When a patient hoist winds up too far, something on the rope must press a limit switch under the boom. Take the rope as the vertical axis and the flat top of the rope's lower fitting as the origin; the striker rests there, and the rope runs up through it.

The rope is 8 mm polyester. The switch has a 5 mm plunger that points down, parallel to the rope and 24 mm from it, with 5 mm of travel. The harness can hang turned at any angle when it arrives.

The rope enters the boom through a plastic guide whose mouth begins 7 mm above the plunger's tip. The mouth is 30 mm wide at its edge and narrows to about 17 mm some 6 mm further up. The heads of the guide's two screws, 22 mm from the rope, stand 2.2 mm below the mouth. Speed is 29 mm/s. One per hoist, 40 a year. The rope must not chafe.

The harness may arrive at any angle, so the striker is a round disc that meets the plunger all the way round. The plunger's outer edge runs at 26.5 mm radius. A 64 mm disc covers that with 5.5 mm to spare.

It is turned from 6061-T6 in one piece: a 4 mm disc with a sleeve, 12 mm high overall. The sleeve keeps the disc square to the rope when the plunger pushes on one side. The 8.5 mm bore is straight for 10 mm between its rounded mouths, so on the 8 mm rope it can tilt by about 0.5 / 10, or 2.9°, which is 1.2 mm at the plunger.

The sleeve tapers from 14 to 13 mm. The guide's screw heads stop the disc at 7 - 2.2, or 4.8 mm of plunger travel if it is square to the rope. The sleeve then stands 5.8 mm inside the guide's mouth, where it still has about 2 mm all round. Smooth aluminium is kind to the rope, but sharp edges at the mouths of the bore would chafe it whenever the disc tilts, so each mouth has a polished radius of 1 mm. A tilted disc can meet the screw heads with the plunger only 4.8 - 1.2, or 3.6 mm in, so the switch must open before that. The part weighs under 40 g.

The model, in CadQuery:

```python
"""Rope striker."""

import cadquery as cq

ROPE_D = 8

BORE_R = (ROPE_D + 0.5) / 2

# presses the limit switch, however the harness is turned
striker = (
    cq.Workplane("XZ")
    .polyline([(BORE_R, 0), (32, 0), (32, 4), (7, 4), (6.5, 12), (BORE_R, 12)])
    .close()
    .revolve(360, (0, 0), (0, 1))
)

# the bore's mouths are rounded and polished to spare the rope
result = striker.edges("%CIRCLE").edges(cq.selectors.RadiusNthSelector(0)).fillet(1)
```
